This part ties the fingers, thumb and wrist of a robotic hand together. Datum: the wrist axis, z = 0 at the hand's lower end, palm to -x, thumb to -y.

- Four finger bases, 15 mm wide, at y = -28.5, -9.5, 9.5 and 28.5, stand on faces at z = 124.3, 127.3, 124.8 and 120.8. They lap 6 mm down the rear plane, x = 3.
- A rail for the drives' tails bolts to that plane at z = 61.5 to 84.4.
- The thumb's seat bolts to the front plane, x = -9.5. It carries the thumb's swing axis, which passes through x = -22.5, y = -19, z = 75 and leans 15 degrees, its top toward +y. The wrist plate meets z = 38.5.
- Three covers are screwed to the frame. The palm cover stands on the front plane at y = -19 and 19, z = 110, and at y = -10.5, z = 45; its 2.2 mm tapping screws come through from behind. M2 screws in the rear plane hold the rear shell at y = -19 and 19, z = 94.8, and the back cover at y = -19 and 19, z = 102, and at y = 0, z = 43.5.
- Finger drives, 10.8 mm wide and in line with the fingers, cross the frame from z = 74 to 121. Each pushes up to 150 N between rail and finger, along x = 12.
- The thumb's drive, 10.8 x 24.8 mm, lies across the front, 15 degrees off level. Its 12 x 3 mm tail ring is at x = -4, y = 21.9, z = 59.9. Its rod moves a 6 mm wide leg of the thumb's rack, which dips into the frame to x = -1.05 and travels between y = -32.4 and -19.4.

1,000 a year, used dry.

The two mounting planes are 12.5 mm apart, so the frame is one 6061-T6 plate of that thickness, milled from both faces and the foot.

The drives leave 19 - 10.8 = 8.2 mm between them. A 6 mm web at y = -19 and another at y = 19 run there with 1.1 mm clear on each side. With all four drives stalled, the webs carry 600 N, acting 15.25 mm behind their middle. At the largest screw hole, 2.7 mm, that is 7 MPa of tension and 53 MPa of bending, far below yield.

The thumb's drive sinks into a pocket in the front face, which leaves a 1.6 mm floor. Its tail ring drops into a slot 3.05 mm wide, so the frame takes both push and pull.

The top is stepped to give each finger its own height. Reamed dowel holes place the finger bases, the rail, the seat and the wrist plate; tapped or clearance holes beside them take the screws.

CAD program (CadQuery, mm):

```python
"""Palm frame."""

import math
import cadquery as cq

CLEAR = {1.6: 1.8, 2: 2.2, 2.2: 2.4, 2.5: 2.7, 3: 3.2}  # free holes for screws
PITCH = {1.6: 0.35, 2: 0.4, 2.5: 0.45, 3: 0.5}
DOWEL_HOLE = 1.98  # grips a 2 mm dowel, ISO 2338 or ISO 8734
SERVO_T, SERVO_W = 10.8, 24.8
SERVO_FOOT = 7.5
SERVO_HEAD = 40.5
SENSOR_D = 9
LEAD_X = -7.7
RING_D = 12
RING_W = 3
COLLAR_TOP = 38.5
FINGERS = {"index": (-28.5, 141, 0), "middle": (-9.5, 144, 16.5), "ring": (9.5, 141.5, 30), "little": (28.5, 137.5, 0)}
FINGER_W = 15
BASE_SEAT = -16.7
BASE_FOOT = -22.7
BASE_SCREW_Y, BASE_SCREW_Z = 5, -19.7  # two screws with a dowel between them
THUMB_AT, THUMB_LEAN = (-22.5, -19, 75), 15
SEAT_SCREWS = [(-3.5, 13.4), (-2.3, -13.8)]
SEAT_SINK_D, SEAT_SINK = 4.8, 2.6  # the lower screw's head lies sunk under the index finger's lead
SEAT_DOWEL = (-7, -13.4)
END_PLAY = 0.05
RACK_W = 6
SWING_SERVO_X, SWING_TAIL_Y = 18.45, 43.4
RACK_Z = -4
FRAME_FRONT, FRAME_BACK = -9.5, 3
FRAME_EDGE = [(19, COLLAR_TOP), (24.5, 47, 10), (32, 62, 10)]
WEBS, WEB_W = (-19, 0, 19), 6
WINDOW_FOOT = -66
FRAME_WINDOWS = [[(-16, 78.3, 2), (-3, 74.8, 2), (-3, 81.5), (3, 81.5), (3, 73.2, 2), (16, 69.7, 2), (16, 118.8, 2), (2, 118.8, 2), (-2, 121.3, 2), (-16, 121.3, 2)],
                 [(-17.5, 55, 3), (6.5, 48.5, 3), (10.5, 63.5, 3), (-13.5, 70, 3)]]
FOOT_X = (FRAME_FRONT + FRAME_BACK) / 2
FOOT_SCREWS = (-15.5, 15.5)
FOOT_DOWEL = -4
RAIL_SCREW_Z = 78.4
RAIL_DOWELS = [(WEBS[0], 82), (WEBS[-1], 82)]  # they take the four servos' thrust in shear
BRIDGE_Z = 94.8
BRIDGE_SCREWS = [(WEBS[0], BRIDGE_Z), (WEBS[-1], BRIDGE_Z)]
PALM_SCREWS = [(-19, 110), (19, 110), (-10.5, 45)]
BACK_SCREWS = [(-19, 102), (19, 102), (0, 43.5)]


def xz(p):
    return p.real, p.imag


def turned(p, degrees):
    return p * complex(math.cos(math.radians(degrees)), math.sin(math.radians(degrees)))


def slope(degrees):
    return math.tan(math.radians(degrees))


def outline(sketch, corners):
    """A closed wire through corners (u, v) or (u, v, radius)."""
    points = [complex(*c[:2]) for c in corners]
    ways = [(b - a) / abs(b - a) for a, b in zip(points, points[1:] + points[:1])]
    bends = []
    for k, corner in enumerate(corners):
        before, after = ways[k - 1], ways[k]
        turn = after / before
        angle = math.atan2(turn.imag, turn.real)
        radius = corner[2] if corner[2:] else 0
        leg = radius * abs(math.tan(angle / 2))
        crown = points[k] + (after - before) / abs(after - before) * radius * (1 / math.cos(angle / 2) - 1)
        bends.append((points[k] - before * leg, crown, points[k] + after * leg))
    at = bends[0][2]
    sketch = sketch.moveTo(*xz(at))
    for start, crown, end in bends[1:] + bends[:1]:
        if abs(start - at) > 1e-6:
            sketch = sketch.lineTo(*xz(start))
        if abs(end - start) > 1e-6:
            sketch = sketch.threePointArc(xz(crown), xz(end))
        at = end
    return sketch.close()


def oblong(u0, u1, v0, v1, *radius):
    return [(u0, v0, *radius), (u1, v0, *radius), (u1, v1, *radius), (u0, v1, *radius)]


def symmetric(corners):
    return [*corners, *((-u, *rest) for u, *rest in corners[::-1])]


def prism(corners, start, end):
    """The outline drawn out along x."""
    return outline(cq.Workplane("YZ", origin=(start, 0, 0)), corners).extrude(end - start)


def on_frame(y, z):
    """A place beside the swing axis, as y and z of the hand."""
    return xz(complex(*THUMB_AT[1:]) + turned(complex(y, z), -THUMB_LEAN))


def lathed(section):
    """A round piece from its half section (radius, z)."""
    return cq.Workplane("XZ").polyline(section).close().revolve(360, (0, 0, 0), (0, 1, 0)).val()


def blind(diameter, depth, place):
    """A drilled hole with its point, down from place."""
    return lathed([(0, 0), (diameter / 2, 0), (diameter / 2, -depth), (0, -depth - diameter / 2 * slope(20))]).moved(place)


def tapped(thread, depth, place):
    """A blind thread, drilled three pitches deeper."""
    r, drilled = (thread - PITCH[thread]) / 2, depth + 3 * PITCH[thread]
    return lathed([(0, 0), (thread / 2, 0), (thread / 2, -depth), (r, -depth), (r, -drilled), (0, -drilled - r * slope(20))]).moved(place)


def facing(x, y, z, way=1):
    """A place on a face that looks along x."""
    return cq.Location((x, y, z), (0, 1, 0), 90 * way)


def frame_outline():
    """The frame seen from the back of the hand: it stands on its foot, and carries the four finger bases on steps."""
    (index_y, index_z, _), *_, (little_y, little_z, _) = FINGERS.values()
    end, web = little_y + FINGER_W / 2, WEBS[-1] + WEB_W / 2
    seats, steps = [z + BASE_SEAT for _, z, _ in FINGERS.values()], []
    for y, before, after in zip(WEBS, seats, seats[1:]):
        steps += [(y - 0.6, before, 2), (y + 1.9, after)] if after > before else [(y - 1.9, before), (y + 0.6, after, 2)]
    far = [*FRAME_EDGE, (FRAME_EDGE[-1][0], little_z + WINDOW_FOOT, 1), (web, little_z + WINDOW_FOOT, 2), (web, little_z + BASE_FOOT, 2), (end, little_z + BASE_FOOT), (end, seats[-1])]
    rod_way = RACK_Z - RACK_W / 2 - 0.4
    near = [(-end, seats[0]), (-end, index_z + BASE_FOOT), (-web, index_z + BASE_FOOT, 2), (-web, on_frame(-2.2, rod_way)[1], 2), (*on_frame(-12.5, rod_way), 1)]
    return far + steps[::-1] + near + symmetric(FRAME_EDGE)[len(FRAME_EDGE):]


def swing_pockets():
    """The bed of the swing servo in the frame's front: each outline with the x of its floor."""
    axis, side, play = THUMB_AT[0] + SWING_SERVO_X, SERVO_T / 2 + END_PLAY, END_PLAY / 2
    foot, head = SWING_TAIL_Y - SERVO_FOOT, SWING_TAIL_Y - SERVO_HEAD
    beds = [(oblong(head - 2, foot + 2, side - SERVO_W - 2 * END_PLAY, side, 2), axis + side),
            (oblong(-8, head + 3, -RACK_W / 2 - 0.4, RACK_W / 2 + 0.4, 2), axis + RACK_W / 2 + 0.3),
            (oblong(foot - 3, SWING_TAIL_Y + 4, -SENSOR_D / 2 - 0.2, SENSOR_D / 2 + 0.2, 2), axis + SENSOR_D / 2 + 0.2),
            (oblong(foot - 3, SWING_TAIL_Y + 3, LEAD_X - 6, 0, 2), axis - 1.5),
            (oblong(SWING_TAIL_Y - RING_W / 2 - play, SWING_TAIL_Y + RING_W / 2 + play, -RING_D / 2 - 1.3, RING_D / 2 + 1.3, 1.3), FRAME_BACK)]
    return [([(*on_frame(y, RACK_Z + z), r) for y, z, r in corners], floor) for corners, floor in beds]


def base_screws():
    return [(y + s * BASE_SCREW_Y, z + BASE_SCREW_Z) for y, z, _ in FINGERS.values() for s in (-1, 1)]


def base_dowels():
    return [(y, z + BASE_SCREW_Z) for y, z, _ in FINGERS.values()]


def frame_holes():
    """The blind holes of each face: size, depth and places. DOWEL_HOLE is reamed, the others are tapped."""
    back = lambda y, z: facing(FRAME_BACK, y, z)
    front = lambda y, z: facing(FRAME_FRONT, *on_frame(y, z), -1)
    foot = lambda y: cq.Location((FOOT_X, y, COLLAR_TOP), (1, 0, 0), 180)
    return {"front": [(DOWEL_HOLE, 4, [front(*SEAT_DOWEL)])],
            "back": [(2, 5.5, [back(*p) for p in base_screws() + BACK_SCREWS + BRIDGE_SCREWS]), (2.5, 6, [back(y, RAIL_SCREW_Z) for y in WEBS]),
                     (DOWEL_HOLE, 4, [back(*p) for p in base_dowels() + RAIL_DOWELS])],
            "foot": [(3, 6.5, [foot(y) for y in FOOT_SCREWS]), (DOWEL_HOLE, 4, [foot(FOOT_DOWEL)])]}


front_face = cq.Workplane("YZ", origin=(FRAME_FRONT, 0, 0))
back_face = cq.Workplane("YZ", origin=(FRAME_BACK, 0, 0))
seat_screws = [on_frame(y, z) for y, z in SEAT_SCREWS]

frame = prism(frame_outline(), FRAME_FRONT, FRAME_BACK)
for window in FRAME_WINDOWS:
    frame = frame.cut(prism(window, FRAME_FRONT, FRAME_BACK))
frame = frame.cut(front_face.pushPoints(PALM_SCREWS).circle(CLEAR[2.2] / 2).extrude(FRAME_BACK - FRAME_FRONT))
frame = frame.cut(front_face.pushPoints(seat_screws).circle(CLEAR[2.5] / 2).extrude(FRAME_BACK - FRAME_FRONT))
for corners, floor in swing_pockets():
    frame = frame.cut(prism(corners, FRAME_FRONT, floor))
frame = frame.cut(back_face.pushPoints(seat_screws[1:]).circle(SEAT_SINK_D / 2).extrude(-SEAT_SINK))
for holes in frame_holes().values():
    drills = [(blind if size == DOWEL_HOLE else tapped)(size, depth, place) for size, depth, places in holes for place in places]
    frame = frame.cut(cq.Workplane(obj=cq.Compound.makeCompound(drills)))

result = frame
```
